At each end of a transformer coil, a flange must hold the winding on its bobbin, against short-circuit thrust and a 3 g bump on 4.8 kg of copper, 141 N. From the coil's axis, the bobbin is 42 mm wide and 104.4 mm high with sharp corners, and its 2 mm thick ears, 58 mm across, bear on the flange's outer face at top and bottom; the finished winding is 99 × 168 mm, and its leads leave in 12 mm lanes centred 15 mm to either side, the lowest 60 mm up. The next coil's axis is 110 mm away, the floor is 90 mm below, and a steel strap between the coils comes within 47 mm sideways, its top 78.5 mm below the axis; one design should serve both ends of both coils, 6,000 a year, at up to 140 °C.

Insulation that stays stiff at 140 °C points to glass-epoxy laminate, in a grade for 155 °C. It is routed from 2 mm sheet, so it needs no moulding tool.

The outline is 100 × 172 mm, which reaches past the winding all round, except at the notch for the leads, and leaves 10 mm of air to the next coil's flange and 4 mm to the floor. The 22 mm corners pass the strap with 1.9 mm to spare; at 15 mm they would hit it. All four are alike, so the part fits either coil.

The window has 0.2 mm of play on the bobbin. A round cutter cannot leave square corners, so 3 mm reliefs make room for the bobbin's. The ears bear on four patches of about 6 × 2 mm beside the window: 141 / 48 = 2.9 MPa in a bump. Short-circuit thrust is still to be tested.

One open notch, 42 mm wide and 30 mm deep, takes both lead lanes and ends 4 mm below the lowest lead's centre.

CAD program (CadQuery, mm):

```python
"""Cheek."""

import cadquery as cq

LIMB = 36
CORE_H = 100
BOARD = 2
PLAY = 0.2
FORMER_W, FORMER_H = LIMB + 3 * BOARD, CORE_H + 2 * (PLAY + BOARD)
CHEEK_W, CHEEK_H, CHEEK_R = 100, 172, 22
SLOT_X, SLOT_W, NOTCH_DEPTH, RELIEF_D = 15, 12, 30, 3

window = cq.Workplane("XY").box(FORMER_W + PLAY, FORMER_H + PLAY, BOARD)

# corner reliefs
reliefs = (
    cq.Workplane("XY")
    .rarray(FORMER_W - RELIEF_D / 2, FORMER_H - RELIEF_D / 2, 2, 2)
    .circle(RELIEF_D / 2)
    .extrude(BOARD / 2, both=True)
)

# the leads leave by this notch
notch = (
    cq.Workplane("XY")
    .box(2 * SLOT_X + SLOT_W, 2 * NOTCH_DEPTH, BOARD)
    .edges("|Z")
    .fillet(BOARD)
    .translate((0, CHEEK_H / 2, 0))
)

cheek = (
    cq.Workplane("XY")
    .box(CHEEK_W, CHEEK_H, BOARD)
    .edges("|Z")
    .fillet(CHEEK_R)
    .cut(window)
    .cut(reliefs)
    .cut(notch)
)

result = cheek
```
